A small motor drives a tape feed roller that overhangs from its housing. Design the shaft between them.

Datum: the inner face of the first bearing, on the motor side. From there, these parts with 8 mm bores must slip on and be clamped as one stack: bearing 6 mm, spacer 5, bearing 7, shim 2, clutch bearing 9, sleeve 41.5, bearing 7. That makes 77.5 mm. The first two bearings sit in the housing; the last two carry the roller.

On the motor side, a clamp coupling with an 8 mm bore begins 3 mm from the datum. The motor's own shaft begins 14 mm from the datum.

A pinch roller pushes sideways with 60 N, 51 mm from the datum on the roller side. Torque is up to 0.45 N m. Rollers must stay parallel within 0.1 mm. Bearings get changed in the field. Quantity: 100 a year.

The overhang decides the steel. From the middle of the second housing bearing the push has a lever of about 37 mm: 60 x 37 = 2,200 N mm, or 44 MPa in an 8 mm shaft that turns under load. Quenched and tempered 42CrMo4 carries that easily. The outer end bends about 0.07 mm.

It is turned in two chuckings. A collar of 11 mm diameter and 3 mm length is the only shoulder, and the whole stack slides on from one end. The long seat is 7.99 mm, so the rings go on by hand and come off again.

That seat is 77 mm long, 0.5 mm shorter than the stack. An M5 screw in the end, in a thread 10 mm deep, therefore clamps the rings and not the shaft. It has a button head, 9.5 mm wide, since a cap screw's 8.5 mm head would sink into the chamfer of the last bearing's bore. Toward the motor a 7.98 mm tail, 9 mm long, enters the coupling and stops 2 mm short of the motor's shaft.

The model, in FreeCAD:

```python
"""Feed shaft. z runs toward the roller; the datum, the first bearing's face on the motor side, lies at z = -8."""

import FreeCAD as App
import Part
from FreeCAD import Vector

UP = Vector(0, 0, 1)
PITCH = {3: 0.5, 4: 0.7, 5: 0.8, 6: 1, 8: 1.25, 10: 1.5}
LEAD_IN = 0.4
SLIP = 0.02
BEARINGS = {"608": (8, 22, 7), "626": (6, 19, 6), "686": (6, 13, 5), "698": (8, 19, 6),
            "6800": (10, 19, 5), "6002": (15, 32, 9), "6202": (15, 35, 11), "CSK8": (8, 22, 9)}
HEAD_T = 10
TAPE_Z = 8
TAPE_W = 50.5
RING_T = 6
ROLLER_SEATS = (9, 12)
ROLLER_Z, ROLLER_L = TAPE_Z - RING_T, TAPE_W + 2 * RING_T
AXLE_END = ROLLER_Z + ROLLER_L - ROLLER_SEATS[1] + BEARINGS["608"][2]
FEED_WEB = (-2, 3)
FEED_COLLAR_Z = -11


def stepped(steps, start=0, edge=LEAD_IN):
    """Half section of a shaft along z from steps (diameter, end), with both ends chamfered."""
    corners, z = [], start
    for d, end in steps:
        corners += [(d / 2, z), (d / 2, end)]
        z = end
    r0, r1 = corners[0][0], corners[-1][0]
    corners = [(0, start), (r0 - edge, start), (r0, start + edge), *corners[1:-1], (r1, z - edge), (r1 - edge, z), (0, z)]
    points = [Vector(x, 0, z) for x, z in corners]
    return Part.Face(Part.makePolygon(points + points[:1]))


def drilled(shape, place, d, depth):
    return shape.cut(Part.makeCylinder(d / 2, depth, place, -UP))


def tapped(shape, place, m, depth):
    """A thread at its major diameter; a blind one is drilled three pitches deeper."""
    shape = drilled(shape, place, m, depth)
    return drilled(shape, place, m - PITCH[m], depth + 3 * PITCH[m])


bore, _, wide = BEARINGS["698"]
end = HEAD_T + AXLE_END - 0.5
section = stepped([(bore - SLIP, FEED_COLLAR_Z), (11, FEED_WEB[0] - wide), (bore - SLIP / 2, end)], FEED_COLLAR_Z - 9)
part = section.revolve(Vector(0, 0, 0), UP, 360)
part = tapped(part, Vector(0, 0, end), 5, depth=10)

result = part
Part.show(result)
```
